- A blower inside a film slitter sucks off the trimmed edges. This pipe leads air and trims out through the drive cabinet, which holds motors, belts and controls.
- Distances run outward from the inner face of the machine's right wall.
- The wall is 60 mm thick and has a window 110 mm wide and 126 mm high, centred on the pipe's axis.
- The cabinet's outer side, a 2 mm sheet, ends at 860 mm. The trims must leave beyond it.
- A hose of 100 mm bore comes from the blower. Its last 25 mm, with a clip, is to grip the pipe between 30 and 5 mm inside the wall.
- The cabinet is pushed up to the wall from outside, with this pipe already in it.
- No trim or dust may leak from the air stream into the cabinet. One per machine, 60 a year.

Hose, window and cabinet outlet lie on one line, so a straight piece of tube is enough. It is sawn from S235 tube, 100 mm outside with a 2 mm wall, and needs no further shaping than the dressing of its ends. The outside fits the hose directly, and the smooth 96 mm bore gives strips of film nothing to catch on. Only the end in the hose faces the stream, as a step of 2 mm: its inner edge must be rounded with a file, and both ends freed of burrs, before the pipe is welded in.

The length is 920 mm. It begins 30 mm inside the machine's wall, which gives the hose its 25 mm of grip and keeps its end 5 mm clear of the wall. It ends 30 mm outside the cabinet.

The pipe is welded into the cabinet's side and powder-coated with it. Steel suits that, and one unbroken tube has no joint within the cabinet that could leak. As the cabinet is pushed on, the pipe enters the wall's window with 5 mm to spare on either side and 13 mm above and below.

The part in OpenSCAD (millimetres):

```openscad
// Exhaust pipe. z = 0 is its end in the hose, 30 mm inside the wall's inner face, and z runs outward.
// duct_start and cabinet_x are measured from the middle of the machine, 750 mm inside that face.

$fn = 192;

duct_d = 100;
duct_start = 720;
cabinet_x = 1610;

eps = 0.01;

// A plain tube, ring or bush from z = 0.
module sleeve(d, bore, length) {
    difference() {
        cylinder(d = d, h = length);
        translate([0, 0, -eps])
            cylinder(d = bore, h = length + 2 * eps);
    }
}

sleeve(duct_d, duct_d - 4, cabinet_x + 30 - duct_start);
```
